- Upright output shaft that swings a jetting arm. Datum: mid-plane of its worm wheel, z up.
- Two taper roller bearings, bore 30, at z 24 to 41 and −24 to −41; an M30 x 1.5 nut, 7 mm thick, under the lower one.
- Worm wheel between them, bore 30, with an 8 x 7 x 40 key; a 1 mm shim between it and the lower bearing.
- Seal lip on 35 mm diameter at z 44 to 51. Above it a splash ring, bore 35.1, up to z 74, with a 6 mm chamfer at its upper mouth.
- The arm's clamp rests on the shaft at z 82. Its recess is 68 mm wide and 8 deep. Four M6 screws come from above at x ±10, y ±27, and a 6 mm dowel at (0, 28).
- Load: 490 N upward along the axis at 715 mm radius, where the arm ends toward −x; 200 N m peak torque.
- Spray and grit. 40 a year.

The arm bends this shaft with 490 × 0.715 = 350 N m, more than the drive twists it. In the 30 mm seat, beside the upper bearing's shoulder, that makes 132 MPa. From a sharp corner there the shaft would crack. So a relief ends the seat, 2.5 mm long and 0.7 deep, with a 0.6 mm radius at the shoulder and another at its far end. It is deeper than its radius because the bearing's small end, which has hardly any chamfer, meets the shoulder here and would ride up on a radius that stood out of the seat. On the 28.6 mm left in the relief the bending peaks at about 2.3 × 152 = 350 MPa, which this steel, with a tensile strength of some 1000 MPa, bears. I turn it from 420 stainless, harden and temper it to 32 HRC, induction-harden the neck to 50 HRC where the seal runs, and grind the seats and the neck. At 32 HRC, grit under the lip would groove it.

The flange is one piece with the shaft, 67.7 mm across and 8 thick, so no joint between these two has to carry the bending. The four M6 screws do carry it, into the clamp. This tips about the flange's far rim and pulls the two screws at x −10 with 3.2 kN each, against about 8 kN of preload at 10 N m. The flange grows out of the 35 mm neck in a 6 mm fillet, which the splash ring's chamfer clears. The M6 threads run through its full thickness.

Below the upper bearing the shaft keeps one diameter, so wheel, shim and lower bearing go on from the foot. The nut there clamps them against the neck's shoulder. A relief groove ends its thread.

The part in CadQuery (millimetres):

```python
"""Swing shaft."""

import cadquery as cq

CASE_T = 32
JOURNAL = 30
NECK = 35
BEARING_OUT = 41
OUTPUT_SEAT_D = JOURNAL + 0.01
RELIEF_D, RELIEF_L, RELIEF_R = 28.6, 2.5, 0.6  # ends the upper bearing's seat; deeper than its radius, which so stays clear of the bearing's edge
LOOSE = 0.3
BIG_KEY = (8, 7, 40, 4)  # width, height, length, depth in the shaft
DECK_T = 15
SPACER_L = 11
SWING_Z = -DECK_T - SPACER_L - CASE_T
BOOM_Z = 54
CLAMP_H = 38
SHAFT_FLANGE_D, SHAFT_FLANGE_T, SHAFT_FILLET = 68, 8, 6  # the flange grows out of the neck in a ground fillet
SHAFT_SCREWS = [(x, y) for x in (-10, 10) for y in (-27, 27)]  # class A4-80, tightened to 10 N m
SHAFT_DOWEL = (0, 28)
SHAFT_TOP = BOOM_Z - CLAMP_H + SHAFT_FLANGE_T - SWING_Z
SHAFT_END = -BEARING_OUT - 8
SLINGER_TOP = SHAFT_TOP - SHAFT_FLANGE_T

flange_r = (SHAFT_FLANGE_D - LOOSE) / 2

# the turned section as (radius, z) points, with the chamfers cut
SWING_SHAFT = [
    (0, SHAFT_END),
    (JOURNAL / 2 - 1, SHAFT_END),
    (JOURNAL / 2, SHAFT_END + 1),
    (JOURNAL / 2, -BEARING_OUT + 0.5),
    (27.7 / 2, -BEARING_OUT + 0.5),
    (27.7 / 2, -BEARING_OUT + 3.5),
    (OUTPUT_SEAT_D / 2, -BEARING_OUT + 3.5),
    (OUTPUT_SEAT_D / 2, BEARING_OUT - RELIEF_L),
    (RELIEF_D / 2, BEARING_OUT - RELIEF_L),
    (RELIEF_D / 2, BEARING_OUT),
    (NECK / 2 - 0.8, BEARING_OUT),
    (NECK / 2, BEARING_OUT + 0.8),
    (NECK / 2, SLINGER_TOP),
    (flange_r - 0.5, SLINGER_TOP),
    (flange_r, SLINGER_TOP + 0.5),
    (flange_r, SHAFT_TOP - 0.5),
    (flange_r - 0.5, SHAFT_TOP),
    (0, SHAFT_TOP),
]


def keyway(shaft_d, key, z):
    """The round-ended slot of a parallel key, in the +x side of a shaft."""
    width, height, length, depth = key
    return (
        cq.Workplane("YZ", origin=(shaft_d / 2 - depth, 0, z))
        .slot2D(length, width, 90)
        .extrude(height)
    )


shaft = cq.Workplane("XZ").polyline(SWING_SHAFT).close().revolve(360, (0, 0, 0), (0, 1, 0))
shaft = (
    shaft.edges("%CIRCLE")
    .filter(lambda e: abs(e.radius() - NECK / 2) < 0.01 and abs(e.Center().z - SLINGER_TOP) < 0.1)
    .fillet(SHAFT_FILLET)
)
shaft = (
    shaft.edges("%CIRCLE")
    .filter(lambda e: abs(e.radius() - RELIEF_D / 2) < 0.01)
    .fillet(RELIEF_R)  # both corners of the relief
)
shaft = shaft.cut(keyway(JOURNAL, BIG_KEY, 0))

screw_holes = (
    cq.Workplane("XY", origin=(0, 0, SLINGER_TOP))
    .pushPoints([*SHAFT_SCREWS, SHAFT_DOWEL])
    .circle(6 / 2)
    .extrude(SHAFT_FLANGE_T)
)

result = shaft.cut(screw_holes)
```
